Three pairs of rods carry a small spray head over the soil. This part joins the rods' lower pins and holds the valve.

- Datum: head centre, in the plane of the pins' axes; z up.
- Three steel pins, 8 mm, each square to its radius at 55 mm from the centre, 120° apart, the first on +x. Each is 86 mm long and must be centred and locked; within 32 mm of its middle it has full diameter.
- Valve: stands at the centre on an 18 mm foot; its M8 outlet stub is 12 mm long and points down. A nozzle screws on from below with up to 9 mm of thread.
- Cover: 76 mm square, over the valve, with two 2.9 mm screws from below at y = ±31.
- The head weighs about 0.3 kg and crosses 1 m in 0.8 s, so keep it light.
- Spray liquid and soil.
- 24 a year.

The pins must lie level and at 120° to one another, or the head tilts as it moves; a wrong radius or height only shifts the nozzle off its mark. One piece milled from 6061 plate, with all three pin holes reamed in a jig, gives that without any joints.

Only the pins need height, so three lugs of 14 × 28 mm stand 16 mm high and the rest is a 4 mm web. The web's thickness also serves the valve: its 12 mm stub keeps 8 mm of thread for the nozzle, which clamps valve and platform together through a 9 mm hole.

Each lug has an M4 thread from above. A cone-point screw there can seat in a dimple in the pin, centring and locking it.

Two 3.4 mm holes take the cover's screws. The outline is drawn in between the lugs to save mass, and tumbling removes the burrs.

The part in CadQuery (millimetres):

```python
"""Platform."""

import math
import cadquery as cq

WRIST_R = 55
PIN_D = 8
PLATFORM_T, PLATFORM_LUG_H, PLATFORM_LUG_W, PLATFORM_LUG_L = 4, 16, 28, 14
COVER_SCREW_Y = 31
CLEAR = {3: 3.4, 4: 4.5, 5: 5.5, 6: 6.6, 8: 9, 10: 11}

ARM_ANGLES = (0, 120, 240)
PLATFORM_EDGE = WRIST_R + PLATFORM_LUG_L / 2
COVER_SCREWS = [(0, s * COVER_SCREW_Y) for s in (-1, 1)]


def turn(x, y, angle):
    """A point turned about the origin."""
    c, s = math.cos(math.radians(angle)), math.sin(math.radians(angle))
    return x * c - y * s, x * s + y * c


def platform_plate():
    """The three-armed plate with its corners rounded."""
    side = [(30, 25, 12), (WRIST_R - 12, PLATFORM_LUG_W / 2, 8), (PLATFORM_EDGE, PLATFORM_LUG_W / 2, 2)]
    arm = [(x, -y) for x, y, r in side] + [(x, y) for x, y, r in reversed(side)]
    plate = (
        cq.Workplane("XY", origin=(0, 0, -PLATFORM_LUG_H / 2))
        .polyline([turn(x, y, a) for a in ARM_ANGLES for x, y in arm])
        .close()
        .extrude(PLATFORM_T)
    )
    # the corners of one kind all lie at the same distance from the centre
    for x, y, r in side:
        distance = math.hypot(x, y)
        plate = (
            plate.edges("|Z")
            .filter(lambda e: abs(math.hypot(e.Center().x, e.Center().y) - distance) < 0.01)
            .fillet(r)
        )
    return plate


def platform_lugs():
    return (
        cq.Workplane("XY", origin=(0, 0, -PLATFORM_LUG_H / 2))
        .polarArray(WRIST_R, 0, 360, len(ARM_ANGLES))
        .rect(PLATFORM_LUG_L, PLATFORM_LUG_W)
        .extrude(PLATFORM_LUG_H)
        .edges("|Z")
        .fillet(2)
    )


platform = (
    platform_plate()
    .faces("<Z").workplane(origin=(0, 0, 0))
    .hole(CLEAR[8])
    .faces("<Z").workplane(origin=(0, 0, 0))
    .pushPoints(COVER_SCREWS)
    .hole(CLEAR[3])
    .union(platform_lugs())
)

# wrist pins, reamed through the lugs
pin = cq.Workplane("XZ", origin=(WRIST_R, 0, 0)).circle(PIN_D / 2).extrude(PLATFORM_LUG_W / 2 + 1, both=True)
for a in ARM_ANGLES:
    platform = platform.cut(pin.rotate((0, 0, 0), (0, 0, 1), a))

# M4 threads from the top of the lugs into the pin bores
platform = (
    platform.faces(">Z").workplane(origin=(0, 0, 0))
    .polarArray(WRIST_R, 0, 360, len(ARM_ANGLES))
    .hole(4, 6)
)

result = platform
```
